A hollow shaft is needed, 1,500 a year, to carry everything that spins in a small robot joint: 3,000 rpm, 0.75 N m peak and 64 N of thrust either way. From its gear end at 0, the neighbours are a wave generator (16.5 mm bore, 0 to 6), a rubber seal lip for 17 mm (between 7 and 10), a 17 × 26 × 5 bearing at 11, a magnet rotor (20 mm bore, 20 to 30), a loose clamp ring (30 to 32), a second such bearing at 32, and a brake hub (16.97 mm bore) from 37. Another bearing starts at 45.2. The bearings' inner rings are 19.9 mm outside. A separate 13 mm tube passes through the middle.

The tube sets the bore: 14 mm leaves 0.5 mm all round. That makes the wall only 1.3 mm at the gear end, yet 0.75 N m twists it with under 2 MPa. The wave generator's 0.04 mm press loads it far more: it squeezes the bore with nearly 500 MPa. So I turn the shaft from tempered 42CrMo4 bar, which yields at 750 MPa, and grind the seats.

The diameters follow the order of fitting. The gear seat is 16.54 mm, a press for the wave generator, and small enough for the front bearing to pass freely. Both bearing journals are 17.01 mm, a light press, and the front one also carries the seal lip. Tempered bar has only 31 to 37 HRC, too soft for that lip, which would wear a groove in it. The seal track, from 7 to 10, needs at least 45 HRC. So I have the shaft nitrided between turning and grinding: 0.3 mm deep, it gives over 50 HRC, and grinding then takes no more than 0.05 mm off the surface, to keep that skin. Nitriding at about 500 °C stays below the heat at which the bar was tempered, so the core still yields at 750 MPa. Induction hardening would heat the 1.5 mm wall right through and warp it.

A 19.5 mm collar meets the front bearing's inner ring without touching its outer one. Behind it a 23 mm shoulder locates the rotor, whose 19.97 mm seat leaves a film for adhesive. The rear journal runs on under the brake hub and ends at 44.7, 0.5 mm before the next bearing.

CAD program (CadQuery, mm):

```python
"""Wrist rotor shaft. z runs from the joint's output face, so the shaft's gear end, the brief's 0, lies at z = 24."""

import cadquery as cq

SLIP = 0.03  # off a pilot or a bonded seat
PRESS = 0.02  # on a pressed seat; a bearing's ring takes half of it, as its maker asks
LEAD_IN = 0.5
EDGE = 0.3
RUNNING_GAP = 0.5
STEP = 1.5  # of the pilots between gear, carrier and end plate
LIP = 1  # between shaft seal and bearing
SPRING_ROOM = 1
THRUST_SHIM = 0.5
LINING = 1
HUB_FLANGE = 1.5
CODE_SPIGOT = 2  # the motor ring's spigot


class WRIST:
    # The drive: z runs from its output face toward the lid.
    gear_end = 36
    cam_hub = 6
    tube = (10, 13)  # bore, outside
    shaft_seal = (17, 23, 3)
    bearing = (17, 26, 5)  # 6803
    tail_bearing = (12, 18, 4)  # 6701
    collar = 19.5  # against an inner ring
    shoulder = 23  # against the rotor, and inside an outer ring
    stator = (31, 50, 10)  # bore, outside, stack
    coil = (6, 7.5, 3)  # depth, width, overhang
    rotor = (20, 30)  # bore, outside
    brake_clip = (21, 1.2)  # groove and thickness, as DIN 471
    clip_land = 2  # beyond the groove
    brake_spring = (0.25, 1.5, 3.3, 50)  # strip, fitted and free height, newtons as fitted
    preload_ring = 1
    brake_ring = (34, 1.5)

    shaft_bore = tube[1] + 2 * RUNNING_GAP
    cam_seat = bearing[0] - 0.5
    journal = bearing[0] + PRESS / 2
    front_bearing_at = gear_end - LIP
    seal_at = front_bearing_at - LIP - shaft_seal[2]
    cam_end = seal_at - 1
    shaft_at = cam_end - cam_hub
    floor = front_bearing_at + bearing[2]
    rotor_at = floor + 1 + coil[2]
    rotor_end = rotor_at + stator[2]
    rear_bearing_at = rotor_end + 2
    spring_at = rear_bearing_at + bearing[2]
    shim_end = spring_at + THRUST_SHIM
    motor_end = shim_end + SPRING_ROOM + STEP
    barrel_at = motor_end + RUNNING_GAP
    clip_at = barrel_at + clip_land
    clip_end = clip_at + brake_clip[1]
    preload_at = clip_end + brake_spring[1]
    toothed_at = preload_at + preload_ring + LINING
    brake_end = toothed_at + brake_ring[1]
    hub_end = brake_end + LINING + HUB_FLANGE
    tail_at = hub_end - CODE_SPIGOT - tail_bearing[2]


def chamfered(*corners):
    """Points (r, z) of a half section from corners (diameter, z) or (diameter, z, chamfer)."""
    ring = [cq.Vector(corner[0] / 2, corner[1]) for corner in corners]
    points = []
    for k, corner in enumerate(corners):
        if len(corner) == 2:
            points.append(ring[k])
        else:
            points += [ring[k] + (other - ring[k]).normalized() * corner[2] for other in (ring[k - 1], ring[(k + 1) % len(ring)])]
    return [(point.x, point.y) for point in points]


def rotor_shaft_profile(s, stock=0):
    """stock: on the diameter of the seats that are ground; 0.1 at most, as the shaft is nitrided before, 0.3 deep, for the seal's lip."""
    cam, journal, seat = s.cam_seat + 2 * PRESS + stock, s.journal + stock, s.rotor[0] - SLIP
    shoulder, end = s.rotor_at - 2, s.tail_at - RUNNING_GAP
    return chamfered((s.shaft_bore, s.shaft_at), (cam, s.shaft_at, EDGE + stock / 2), (cam, s.cam_end + stock), (journal, s.cam_end + LEAD_IN + stock), (journal, s.floor), (s.collar, s.floor),
                     (s.collar, shoulder), (s.shoulder, shoulder), (s.shoulder, s.rotor_at), (seat, s.rotor_at), (seat, s.rotor_end, EDGE),
                     (journal, s.rotor_end), (journal, end, LEAD_IN + stock / 2), (s.shaft_bore, end))


profile = rotor_shaft_profile(WRIST)

result = cq.Workplane("XZ").polyline(profile).close().revolve(360, (0, 0, 0), (0, 1, 0))
```
